Inside a small electric push rod, one piece has to tie the lead screw's nut to the rod and keep both from turning. It travels 150 mm in a square aluminium tube with a 16 mm bore, all day, dry. Datum is its inner end on the screw's axis.

The screw is 5 mm in diameter. The nut's flange starts at 1.5: it is 1.5 thick, 8.5 across, cut to 7 across flats with 1.5 mm corner radii. The rod, 9 mm outside with a 1 mm wall, butts against the flange at 3. It has a 2.05 mm cross hole at 8 for two dog-point screws, M3 x 4. Along one tube wall, square to that hole, lies a circuit strip 6.4 wide, whose face is 7.2 from the axis.

Axial force reaches 120 N both ways, with 59 mN m of screw torque. No glue, since the nut wears. It may be no longer than 15 mm. 45 a year.

It slides dry on aluminium for hours, so it is acetal, which needs no grease. A square of 15.7 mm in the 16 mm bore slides freely and still stops rotation. Its 12 mm length is inside the limit and leaves 9 mm of seat for the rod.

The nut's flange sits in a matching recess behind a 1.5 mm lip, with the rod's end closing the other side. Push therefore goes from flange straight into the rod. Pull goes through the lip and the two dog screws: 60 N on each 2 mm point is about 19 MPa. Take the screws out and the nut comes free.

The M3 threads run through 3.3 mm of wall. A groove along one side, its floor 6.9 mm from the axis, passes the circuit strip with 0.3 mm to spare over its middle, but only 0.2 mm at its edges, where the groove's corners curve up. Pushed 0.15 mm both ways into a corner of the tube, the slider as drawn all but touches an edge of the strip. Widen the groove's flat from 5.2 to 6.8 mm before it is made: that keeps 0.15 mm. Sides and rod seat are milled in one set-up, so the rod runs parallel to the tube.

CAD program (build123d, mm):

```python
"""Slider. Shuts the nut's flange in between its lip and the rod's end, and keeps nut and rod from turning."""

from build123d import *

TUBE = 18
LEAD_IN = 0.4
ROD_D = 9
GUIDE_D = 9.1
SLIDER, SLIDER_R, SLIDER_L, SLIDER_LIP, SLIDER_BORE, SLIDER_PLAY = 15.7, 1.5, 12, 1.5, 5.6, 0.2
SLIDER_GROOVE = (2.6, 6.9, 2)  # passes over the strip: half its flat, its floor, its corners' radius
DOG_M = 3
DOG_Z = 8
NUT_FLANGE = 1.5
NUT_FLANGE_D = 8.5
NUT_FLATS = 7
NUT_CORNER = 1.5
UP = (Align.CENTER, Align.CENTER, Align.MIN)
DOWN = (Align.CENTER, Align.CENTER, Align.MAX)


def radial(turn, r, z):
    """At distance r from the axis and height z, with its own z pointing outward."""
    return Rot(0, 0, turn) * Pos(r, 0, z) * Rot(0, 90, 0)


DOG_HOLES = [radial(turn, SLIDER / 2, DOG_Z) for turn in (0, 180)]


def recess(half_flat, floor, radius):
    """A recess in the side that faces the strip."""
    with BuildSketch() as sketch:
        with Locations((0, floor)):
            RectangleRounded(2 * (half_flat + radius), TUBE / 2, radius, align=(Align.CENTER, Align.MIN))
    return sketch.sketch


def nut_flange(play=0.0):
    with BuildSketch() as sketch:
        Circle(NUT_FLANGE_D / 2 + play)
        Rectangle(NUT_FLATS + 2 * play, 2 * ROD_D, mode=Mode.INTERSECT)
        fillet(sketch.vertices(), NUT_CORNER)
    return sketch.sketch


with BuildPart() as part:
    with BuildSketch():
        RectangleRounded(SLIDER, SLIDER, SLIDER_R)
    extrude(amount=SLIDER_L)
    chamfer(part.edges().group_by(Axis.Z)[0] + part.edges().group_by(Axis.Z)[-1], LEAD_IN)
    Cylinder(SLIDER_BORE / 2, SLIDER_L, align=UP, mode=Mode.SUBTRACT)
    extrude(Pos(0, 0, SLIDER_LIP) * nut_flange(SLIDER_PLAY), amount=NUT_FLANGE, mode=Mode.SUBTRACT)
    with Locations((0, 0, SLIDER_L)):
        Cylinder(GUIDE_D / 2, SLIDER_L - SLIDER_LIP - NUT_FLANGE, align=DOWN, mode=Mode.SUBTRACT)
        Cone(GUIDE_D / 2, GUIDE_D / 2 + LEAD_IN, LEAD_IN, align=DOWN, mode=Mode.SUBTRACT)
    extrude(recess(*SLIDER_GROOVE), amount=SLIDER_L, mode=Mode.SUBTRACT)
    with Locations(*DOG_HOLES):
        Hole(DOG_M / 2, SLIDER / 2)  # M3

result = part.part
```
